- Purpose: fill the gap between a cabinet's rear post and the side plate of a shelf stand before they are screwed together.
- The gap is 3 mm nominal, but both frames are welded and it varies from machine to machine. The fitter must be able to set it in steps of 1 mm, on site, with the screws loosely in place.
- Datum: the line of two M6 screws, one 63 mm above the other, which cross the gap.
- The side plate begins 20 mm in front of that line and runs on to the rear. The post's flat face ends 9 mm behind the line, where its corner starts to round.
- Access is from the front only.
- The screws clamp the stack, which passes up to 140 N fore and aft by friction.
- Clean, dry room; no loose paint or burrs.
- Three for each side, two sides: 360 a year.

A gap that differs on every machine calls for loose leaves, used in the number that fits. Each leaf is 1 mm thick, so three fill the nominal gap and one more or less makes the step.

The leaf is 27 x 93 mm. It runs from 18 mm in front of the screws to 9 mm behind them, so it stays inside the side plate's edge and ends where the post's flat ends. Further back it would bear on nothing.

Two slots, 7 mm wide and 63 mm apart, open to the rear. The leaf slides in from the front astride both M6 screws, and none has to come out. The slots end 4 mm in front of the screw line, so the leaf can go fully home. One leaf spans both screws and cannot turn.

Stainless 304 needs no coating, which would add to the thickness of every leaf and rub off as it slides. The leaves are laser cut, then tumbled, because a burr would hold the stack apart.

CAD program (build123d, mm):

```python
"""Tie shim. y runs to the rear from the line of the two screws, and z runs up from 66 below the lower one."""

from build123d import *

TIE_HOLE_ZS = (66, 129)
TIE_SHIM = 1
X, Y, Z = Vector(1, 0, 0), Vector(0, 1, 0), Vector(0, 0, 1)
ADD, CUT = Mode.ADD, Mode.SUBTRACT


def span(width, middle=0):
    return middle - width / 2, middle + width / 2


def outline(corners):
    """A sketch through corners (u, v) or (u, v, radius)."""
    with BuildSketch() as sketch:
        Polygon(*[c[:2] for c in corners], align=None)
        for u, v, radius in [c for c in corners if len(c) == 3 and c[2]]:
            fillet(sketch.vertices().sort_by_distance((u, v, 0))[0], radius)
    return sketch.sketch


def rectangle(us, vs, radius=0):
    return [(us[0], vs[0], radius), (us[1], vs[0], radius), (us[1], vs[1], radius), (us[0], vs[1], radius)]


def prism(corners, axis, ends, mode=ADD):
    """An outline extruded between two places on an axis; its corners are (y, z) for x, (x, z) for y, (x, y) for z."""
    plane, way = {"x": (Plane.YZ, X), "y": (Plane.XZ, Y), "z": (Plane.XY, Z)}[axis]
    extrude(Pos(way * min(ends)) * (plane * outline(corners)), abs(ends[1] - ends[0]), dir=way, mode=mode)


with BuildPart() as shim:
    prism(rectangle((-18, 9), (TIE_HOLE_ZS[0] - 15, TIE_HOLE_ZS[1] + 15), 2), "x", span(TIE_SHIM))
    for z in TIE_HOLE_ZS:
        prism(rectangle((-4, 15), span(7, z), 3), "x", span(TIE_SHIM), CUT)

result = shim.part
```
